This part carries motors, board and guard of a 35 g toy quadcopter. Millimetres from floor (z 0) and centre; arms at 0, 90, 180, 270°.
- Motors: upright cans 6.0 x 20, radius 41.5, bases z 2; two 0.65 leads run from each base to the centre.
- Top shell: lands at z 13; arms 8.5 wide at radius 17.4, 4.9 at 35, walls 0.8, end tongues 4.6; bosses at radius 21.4, z 13.6.
- Belly: inside radius 18.7; ears at z 11.2 on those screws; bosses to z 12.6 under the board's screws.
- Keys 0.8 wide, outward from radius 17.2: belly's at 45° to z 12, shell's at 225° above z 13.1.
- Board: 33.6 x 0.6, underside z 15.2. On axes turned −45°: screws (6.5, ±13.3), (−6.5, −13.3); 1.2 holes (−6.5, 13.3), (15, 0); a notch 6 wide runs in from the edge to (−13, 0).
- Guard posts: radius 77, z 14.1; foam outside radius 73.3.
Screws 1.4. Loads: 8 N inward at a post, 15 N down centrally. 200,000 yearly.

Motors must sit upright and firm, and the whole carrier should come from one simple mould. I choose injection-moulded PP, which is light and lets hooks flex.

Each holder has a floor at z 2, three crush ribs 0.05 mm tight on the can, and two hooks that reach 0.55 mm over its rim. Side windows about 4 mm wide let the core form the hooks' undersides, so no slides are needed.

The arms are open troughs with a 0.8 mm floor, so the leads are laid in from above. The 15 N, shared by four holders, bends each arm by 3.75 x (41.5 − 21.4) = 75 N·mm at the screw. Two 0.9 mm webs therefore rise to z 16.5 inside the shell and deepen the root.

Bowed struts, 2.0 x 2.5 mm, run from the holders' feet to the saddles under the posts, where the screw heads are sunk 0.9 mm. The board stands on lugs ribbed to a central ring. How far the struts give under 8 N is to be tested.

The part in FreeCAD (millimetres):

```python
"""Frame."""

import FreeCAD as App
import Part
from FreeCAD import Vector
import math

ROTOR_R = 41.5
SEAM_Z = 13.0  # top shell on frame and belly
HEADING = -45
STATION_R = 77.0  # the four posts that tie cage, bumper and struts
DRAFT = 1.0
SCREW_HEAD_D = 2.7
CLEAR_D = 1.6
BOSS_D = 3.1
POD_SCREW_R = 21.4
MOTOR_D, MOTOR_L, MOTOR_Z = 6.0, 20.0, 2.0
MOTOR_TOP = MOTOR_Z + MOTOR_L
HOLDER_R, HOLDER_Z, HOLDER_TOP, HOLDER_LEAN = 4.1, 1.2, 19.0, 0.19
GRIP_RIB_W, GRIP, GRIP_ANGLE = 0.55, 0.05, 149  # three crush ribs keep the can upright and from turning
FOOT_R, FOOT_EDGE, FLOOR_HALF = 2.7, 0.9, 2.0
CHEEK_X, CHEEK_Y, CHEEK_Z = 3.0, 4.8, 1.8
WINDOW_HALF, WINDOW_TOP = 2.0, 15.3
EAR_ROOT, EAR_TIP, EAR_Y, EAR_TOP = 1.9, 1.4, 4.2, 23.4  # half widths, outer face at the tip, height
EAR_FLARE = 0.5  # eases the notch at the ear's root
HOOK_HALF, HOOK_REACH, HOOK_LAND, EAR_GAP = 1.2, 0.55, 0.2, 0.02
HOOK_Z = MOTOR_TOP + 0.35  # the hooks close over a can that is 0.2 long, in a seat that is 0.1 short
DUCT_X, DUCT_HALF, DUCT_EDGE = 5.4, 1.7, 0.6
WELL_X, WELL_Z = 1.0, 0.7  # the duct goes on under the end cap, where the leads turn
TONGUE_HALF = 2.3
FIT = 0.1
FRAME_WALL = 0.75
ARM_PLAN = [(17.4, 4.25), (35.0, 2.45), (37.0, 2.6), (ROTOR_R - CHEEK_X + 0.2, 3.4)]  # radius, half width at the seam
ARM_Z, ARM_KNEE, ARM_LOW = 11.2, 23.3, 6.9  # underside at the pod, where it starts to fall, and at the holder
ARM_NICK_R, ARM_NICK = 28.3, 0.35
WEB_T, WEB_TOP, WEB_KNEE, WEB_END = 0.9, 16.5, 24.0, 31.5  # two webs rise inside the shell's arm: they deepen the root, and fence in the leads
RING_RI, RING_RO, RING_TOP = 17.2, 18.1, 13.6  # spigot for shell and belly
ARM_BOSS_D, ARM_BOSS_TOP = 2.9, RING_TOP  # a lead is pressed in on each side of it, well below the face on which the shell's boss lands
KEY_T = 0.8
BELLY_KEY_TOP = 12.0
STRUT_W, STRUT_H, STRUT_EDGE, STRUT_Z, STRUT_KNEE, STRUT_END = 2.0, 2.5, 0.7, 2.6, 51.0, (72.7, 11.1)
STRUT_FLARE, SKID_W, SKID_Z, SKID_END = 0.8, 1.0, 1.1, 54.0  # the blend into the holder, and the rib under the root
SADDLE_RI, SADDLE_RO, SADDLE_HALF, SADDLE_TIP_HALF, SADDLE_CORNER = 71.8, 79.2, 3.1, 2.3, 1.0
SADDLE_LOW, SADDLE_Z, SADDLE_T, SADDLE_KNEE = 9.9, 12.1, 2.0, 75.3
SADDLE_SINK_D, SADDLE_SINK = SCREW_HEAD_D + 0.3, 0.9  # takes the screw's head
SADDLE_TOP = SADDLE_Z + SADDLE_T
SADDLE_BACK = [(SADDLE_RI, SADDLE_Z + 0.1), (SADDLE_RI + 1.6, SADDLE_Z + 0.6), (SADDLE_KNEE - 0.6, SADDLE_TOP)]
WALL = 0.8
SHELL_ARM_DRAFT = 4
HOOP_RO = 73.3
FOAM_RI = HOOP_RO
FOAM_MID = 20.0
BOARD_D, BOARD_T, BOARD_Z = 33.6, 0.6, 15.2
MOUNT_U, MOUNT_V = 6.5, 13.3
BOARD_SCREWS = [(MOUNT_U, MOUNT_V), (MOUNT_U, -MOUNT_V), (-MOUNT_U, -MOUNT_V)]  # through board and frame into the belly
BOARD_PEGS, PEG_D = [(-MOUNT_U, MOUNT_V), (15.0, 0.0)], 1.0  # a board turned by 180 degrees still drops over them, by a screw's hole and its notch, but one screw then meets a 1.2 hole
LUG_Z, LUG_RIB_T, REST_D = 12.6, 1.2, 2.0  # the frame's lugs stand on the belly's bosses
ORIGIN, Z_DIR = Vector(0, 0, 0), Vector(0, 0, 1)


def lean(height, angle=DRAFT):
    return height * math.tan(math.radians(angle))


def outline(points, z=0.0):
    """A closed wire through these corners, at height z."""
    corners = [Vector(x, y, z) for x, y in points]
    return Part.makePolygon(corners + corners[:1])


def both_sides(half):
    """Corners of an outline that is symmetric about x."""
    return [(x, -y) for x, y in half] + half[::-1]


def inset(points, distance):
    """Corners of a counterclockwise outline, with each side moved inward."""
    corners = [Vector(x, y, 0) for x, y in points]
    normals = []
    for start, end in zip(corners, corners[1:] + corners[:1]):
        along = (end - start).normalize()
        normals.append(Vector(-along.y, along.x, 0))
    moved = []
    for corner, before, after in zip(corners, normals[-1:] + normals[:-1], normals):
        p = corner + (before + after) * (distance / (1 + before.dot(after)))
        moved.append((p.x, p.y))
    return moved


def ruled_loft(rows):
    """A solid through outlines, each given as height and corners."""
    return Part.makeLoft([outline(points, z) for z, points in rows], True, True)


def tapered(points, start, end, angle):
    """An outline drawn from one height to another; it shrinks on the way if the angle is positive."""
    return ruled_loft([(start, points), (end, inset(points, lean(abs(end - start), angle)))])


def slab(points, half):
    """A profile in the XZ plane, extruded to both sides."""
    corners = [Vector(x, -half, z) for x, z in points]
    return Part.Face(Part.makePolygon(corners + corners[:1])).extrude(Vector(0, 2 * half, 0))


def turned(shape, angle):
    return shape.rotated(ORIGIN, Z_DIR, angle)


def arm_half_width(r):
    (r0, w0), (r1, w1) = ARM_PLAN[:2]
    return w0 + (w1 - w0) * (r - r0) / (r1 - r0)


def web_half_width(r):
    """Of the two webs' outer faces, at the seam."""
    return arm_half_width(r) - WALL - FIT / 2


def arm_underside(r):
    return ARM_Z + (ARM_LOW - ARM_Z) * max(r - ARM_KNEE, 0) / (ARM_PLAN[-1][0] - ARM_KNEE)


def strut_section(x, z, width, height):
    """A rectangle with rounded corners, across the strut."""
    y0, z0 = width / 2 - STRUT_EDGE, height / 2 - STRUT_EDGE
    arcs = []
    for cy, cz, start in ((y0, z0, 0), (-y0, z0, 90), (-y0, -z0, 180), (y0, -z0, 270)):
        angles = [math.radians(start + a) for a in (0, 45, 90)]
        arcs.append([Vector(x, cy + STRUT_EDGE * math.cos(a), z + cz + STRUT_EDGE * math.sin(a)) for a in angles])
    edges = []
    for arc, following in zip(arcs, arcs[1:] + arcs[:1]):
        edges.append(Part.Arc(*arc).toShape())
        edges.append(Part.LineSegment(arc[2], following[0]).toShape())
    return Part.Wire(edges)


def holder_window():
    """The slot in a holder's side in which the can shows; it goes on behind the ear, up to the hook."""
    low, wall = WINDOW_HALF + HOLDER_LEAN, MOTOR_D / 2 + EAR_GAP
    draft = lean(HOOK_Z - WINDOW_TOP, DRAFT * 0.6)
    corners = [Vector(x, -FLOOR_HALF, z) for x, z in ((-low, -1), (low, -1), (WINDOW_HALF, WINDOW_TOP), (-WINDOW_HALF, WINDOW_TOP))]
    window = Part.Face(Part.makePolygon(corners + corners[:1])).extrude(Vector(0, -CHEEK_Y, 0))
    behind = ruled_loft([(z, [(-x, -FLOOR_HALF), (x, -FLOOR_HALF), (x, -y), (-x, -y)])
                         for z, x, y in ((WINDOW_TOP, WINDOW_HALF, wall + draft), (HOOK_Z, WINDOW_HALF - draft, wall))])
    return window.fuse(behind)


def lead_duct():
    """The leads' way from under the end cap up to the arm, about the motor's axis. It is open below, clear of the floor."""
    plan = [(FRAME_WALL - DUCT_X, DUCT_HALF - FRAME_WALL), (WELL_X, DUCT_HALF - FRAME_WALL)]
    return tapered(both_sides(plan), SEAM_Z, WELL_Z, DRAFT * 0.6)


def frame_holder():
    """One motor holder, about the motor's axis."""
    bore, window = MOTOR_D / 2, holder_window()
    # barrel: the outer half stands to the full height, the inner half ends at the seam
    base = Vector(0, 0, HOLDER_Z)
    outer = turned(Part.makeCone(HOLDER_R, HOLDER_R - HOLDER_LEAN, HOLDER_TOP - HOLDER_Z, base, Z_DIR, 180), -90)
    inner = turned(Part.makeCone(HOLDER_R - HOLDER_LEAN, HOLDER_R, SEAM_Z - HOLDER_Z, base, Z_DIR, 180), 90)
    # cheeks, widest at the seam
    rows = [(CHEEK_Z, HOLDER_LEAN - CHEEK_X, CHEEK_X + HOLDER_LEAN, CHEEK_Y - HOLDER_LEAN), (SEAM_Z, -CHEEK_X, CHEEK_X, CHEEK_Y),
            (HOLDER_TOP, 2 * HOLDER_LEAN - CHEEK_X, CHEEK_X - 2 * HOLDER_LEAN, CHEEK_Y - HOLDER_LEAN)]
    cheeks = ruled_loft([(z, both_sides([(x0, y), (x1, y)])) for z, x0, x1, y in rows])
    # ears, with hooks over the can's rim
    ears = []
    for side in (1, -1):
        face = side * (bore - EAR_GAP)
        ears.append(ruled_loft([(z, [(-x, face), (x, face), (x, side * y), (-x, side * y)])
                                for z, x, y in ((HOLDER_TOP, EAR_ROOT + EAR_FLARE, CHEEK_Y - HOLDER_LEAN), (HOLDER_TOP + EAR_FLARE, EAR_ROOT - 0.05, CHEEK_Y - HOLDER_LEAN - 0.05), (EAR_TOP, EAR_TIP, EAR_Y))]))
    # lead duct and foot
    duct = tapered(both_sides([(-DUCT_X, DUCT_HALF), (-bore, DUCT_HALF)]), ARM_LOW + 1, HOLDER_Z, DRAFT * 0.6)
    duct = duct.makeFillet(DUCT_EDGE, [e for e in duct.Edges if e.CenterOfMass.z < HOLDER_Z + 0.1 and e.CenterOfMass.x < 0.2 - DUCT_X])
    foot = Part.makeCylinder(FOOT_R, MOTOR_Z)
    foot = foot.makeFillet(FOOT_EDGE, [e for e in foot.Edges if e.CenterOfMass.z < 0.1])
    holder = outer.multiFuse([inner, cheeks, *ears, duct, foot]).removeSplitter()
    # bore for the 6 mm can: it widens upward, and ribs with lead-ins take up the draft
    can = Part.makeCone(bore, bore + HOLDER_LEAN, HOLDER_TOP - MOTOR_Z, Vector(0, 0, MOTOR_Z))
    can = can.common(Part.makeBox(MOTOR_D + 2, MOTOR_D, HOLDER_TOP, Vector(-bore - 1, -bore, MOTOR_Z)))
    holder = holder.cut(can)
    grip, back = bore - GRIP, bore + 0.4
    ribs = []
    for angle, top in ((0, HOLDER_TOP), (GRIP_ANGLE, SEAM_Z), (-GRIP_ANGLE, SEAM_Z)):
        rows = ((MOTOR_Z, grip), (top - 1, grip), (top, bore + HOLDER_LEAN + 0.05))
        rib = ruled_loft([(z, both_sides([(x, GRIP_RIB_W / 2 - lean(z - MOTOR_Z, DRAFT * 0.6)) for x in (face, back)])) for z, face in rows])
        ribs.append(turned(rib, angle))
    holder = holder.multiFuse(ribs)
    tongue = tapered(both_sides([(-HOLDER_R, TONGUE_HALF + FIT), (0, TONGUE_HALF + FIT)]), SEAM_Z, SEAM_Z + HOLDER_TOP, -DRAFT)
    for tool in (window, turned(window, 180), tongue):
        holder = holder.cut(tool)
    hooks = []
    for side in (1, -1):
        tip, root = side * (bore - HOOK_REACH), side * (bore + 0.3)
        profile = [(root, HOOK_Z), (tip, HOOK_Z), (tip, HOOK_Z + HOOK_LAND), (side * (bore - EAR_GAP), EAR_TOP), (root, EAR_TOP)]
        corners = [Vector(-HOOK_HALF, y, z) for y, z in profile]
        hooks.append(Part.Face(Part.makePolygon(corners + corners[:1])).extrude(Vector(2 * HOOK_HALF, 0, 0)))
    return holder.multiFuse(hooks).removeSplitter()


def frame_strut():
    """The bow from a holder's foot out to the guard, and the saddle on which foam and post stand."""
    root = ROTOR_R + HOLDER_R
    saddle = slab([*SADDLE_BACK, (SADDLE_RO, SADDLE_TOP), (SADDLE_RO, SADDLE_Z), (SADDLE_KNEE, SADDLE_Z), (FOAM_RI + 0.3, SADDLE_LOW), (SADDLE_RI, SADDLE_LOW)], SADDLE_HALF + 1)
    plan = Part.Face(outline(both_sides([(SADDLE_RI, SADDLE_HALF), (SADDLE_RO, SADDLE_TIP_HALF)]))).extrude(Vector(0, 0, FOAM_MID))
    plan = plan.makeFillet(SADDLE_CORNER, [e for e in plan.Edges if e.BoundBox.ZLength > FOAM_MID / 2])
    saddle = saddle.common(plan)
    seat = Vector(STATION_R, 0, SADDLE_Z + SADDLE_SINK)
    saddle = saddle.cut(Part.makeCylinder(SADDLE_SINK_D / 2, SADDLE_SINK, seat, Vector(0, 0, -1)))
    saddle = saddle.cut(Part.makeCylinder(CLEAR_D / 2, SADDLE_T, seat))

    start = root - 0.6
    straight = Part.Face(strut_section(start, STRUT_Z, STRUT_W, STRUT_H)).extrude(Vector(STRUT_KNEE - start, 0, 0))
    run, rise = STRUT_END[0] - STRUT_KNEE, STRUT_END[1] - STRUT_Z
    bow_r = (run ** 2 + rise ** 2) / (2 * rise)
    bow = Part.Face(strut_section(STRUT_KNEE, STRUT_Z, STRUT_W, STRUT_H)).revolve(
        Vector(STRUT_KNEE, 0, STRUT_Z + bow_r), Vector(0, -1, 0), math.degrees(math.atan2(run, bow_r - rise)))
    flare = Part.makeLoft([strut_section(x, STRUT_Z + grow / 2 + 0.05, STRUT_W + 2 * grow, STRUT_H + grow - 0.15)
                           for x, grow in ((root - 0.7, STRUT_FLARE), (root + 0.2, STRUT_FLARE / 4), (root + 1.4, -0.05))], True, False)
    skid = slab([(root - 0.8, STRUT_Z), (root - 0.8, SKID_Z), (STRUT_KNEE, SKID_Z), (SKID_END, SKID_Z + 0.2), (SKID_END + 0.5, STRUT_Z)], SKID_W / 2)
    return straight.multiFuse([bow, flare, skid, saddle]).removeSplitter()


def frame_arm():
    """A quarter of the frame: trough with its webs, holder and strut, along x."""
    end, motor = ARM_PLAN[-1][0], Vector(ROTOR_R, 0, 0)
    holder, duct, strut = frame_holder().translated(motor), lead_duct().translated(motor), frame_strut()

    def under(lift):
        return slab([(0, 0), (end + 1, 0), (end + 1, arm_underside(end + 1) + lift), (ARM_KNEE, ARM_Z + lift), (0, ARM_Z + lift)], 10)

    def between(*radii):
        return [(r, web_half_width(r) - WEB_T) for r in radii]

    wide = [(r, arm_half_width(r) - FRAME_WALL) for r in (WEB_END + 1.5, ARM_PLAN[1][0])] + [(ROTOR_R - HOLDER_R, ARM_PLAN[1][1] - FRAME_WALL)]
    trough = tapered(both_sides(between(RING_RO + 0.2, WEB_END) + wide), SEAM_Z, ARM_LOW, DRAFT)
    trough = trough.cut(under(FRAME_WALL + 0.05))

    webs = tapered(both_sides([(r, web_half_width(r)) for r in (RING_RI + 0.2, WEB_END + 1)]), SEAM_Z, WEB_TOP, SHELL_ARM_DRAFT)
    webs = webs.cut(tapered(both_sides(between(RING_RI - 1, WEB_END + 2)), SEAM_Z, WEB_TOP, -DRAFT * 0.6))
    webs = webs.cut(slab([(WEB_KNEE, WEB_TOP), (WEB_END - 0.2, SEAM_Z + 0.8), (WEB_END, SEAM_Z), (end, SEAM_Z), (end, WEB_TOP)], 10))

    # the outer end takes no draft: it lies inside the holder's cheeks over its whole depth
    (r0, w0), (r1, w1) = ARM_PLAN[-2:]
    arm = tapered(both_sides(ARM_PLAN[:-1] + [(2 * r1 - r0, 2 * w1 - w0)]), SEAM_Z, ARM_LOW - 1, 2 * DRAFT)
    arm = arm.cut(Part.makeBox(10, 20, SEAM_Z + 1, Vector(end, -10, 0)))
    arm = arm.cut(under(0))
    nick = [(ARM_NICK_R + side * x, arm_underside(ARM_NICK_R + side * x) + z) for side, x, z in ((-1, ARM_NICK + 0.1, -1), (1, ARM_NICK + 0.1, -1), (1, ARM_NICK, ARM_NICK), (-1, ARM_NICK, ARM_NICK))]
    arm = arm.cut(slab(nick, 10))
    arm = arm.cut(Part.makeCylinder(MOTOR_D / 2 + 0.3, SEAM_Z, motor))
    arm = arm.multiFuse([holder, strut]).removeSplitter()
    arm = arm.cut(trough).cut(duct)
    boss_h = ARM_BOSS_TOP - ARM_Z - FRAME_WALL / 2
    boss = Part.makeCone(ARM_BOSS_D / 2, ARM_BOSS_D / 2 - 0.03, boss_h, Vector(POD_SCREW_R, 0, ARM_BOSS_TOP - boss_h))
    arm = arm.multiFuse(webs.Solids + [boss])
    arm = arm.cut(Part.makeCylinder(CLEAR_D / 2, ARM_BOSS_TOP, Vector(POD_SCREW_R, 0, 0)))
    return arm.removeSplitter()


def make_frame():
    arm, height = frame_arm(), BOARD_Z - LUG_Z
    profile = [(RING_RI, ARM_Z), (RING_RO - 0.05, ARM_Z), (RING_RO, SEAM_Z), (RING_RO - 0.2, RING_TOP), (RING_RI, RING_TOP), (RING_RI - 0.05, SEAM_Z)]
    corners = [Vector(x, 0, z) for x, z in profile]
    ring = Part.Face(Part.makePolygon(corners + corners[:1])).revolve(ORIGIN, Z_DIR, 360)
    # notches for the belly's key, on the left, and for the dome's, on the right
    notch_w = KEY_T + 4 * FIT
    for y, z in ((RING_RI, BELLY_KEY_TOP + FIT - 2), (-RING_RI, SEAM_Z)):
        ring = ring.cut(turned(Part.makeBox(notch_w, 3, 2, Vector(-notch_w / 2, y - 1.5, z)), HEADING))
    arms = [turned(arm, angle) for angle in (0, 90, 180, 270)]
    # three lugs and two rests with pegs carry the board, each on a rib from the ring
    lugs = []
    for u, v in BOARD_SCREWS + BOARD_PEGS:
        r, turn = math.hypot(u, v), HEADING + math.degrees(math.atan2(v, u))
        rib = [(r, LUG_Z), (RING_RI + 0.5, LUG_Z), (RING_RI + 0.5, RING_TOP - 0.1), (BOARD_D / 2 - 0.2, BOARD_Z), (r, BOARD_Z)]
        lug = slab(rib, LUG_RIB_T / 2)
        if (u, v) in BOARD_SCREWS:
            lug = lug.fuse(Part.makeCylinder(BOSS_D / 2, height, Vector(r, 0, LUG_Z)))
            lug = lug.cut(Part.makeCylinder(CLEAR_D / 2, height, Vector(r, 0, LUG_Z)))
        else:
            rest = Part.makeCylinder(REST_D / 2, height, Vector(r, 0, LUG_Z))
            peg = Part.makeCone(PEG_D / 2, PEG_D / 2 - 0.12, BOARD_T + 0.4, Vector(r, 0, BOARD_Z))
            lug = lug.multiFuse([rest, peg])
        lugs.append(turned(lug, turn))
    return ring.multiFuse(arms + lugs).removeSplitter()


result = make_frame()
Part.show(result)
```
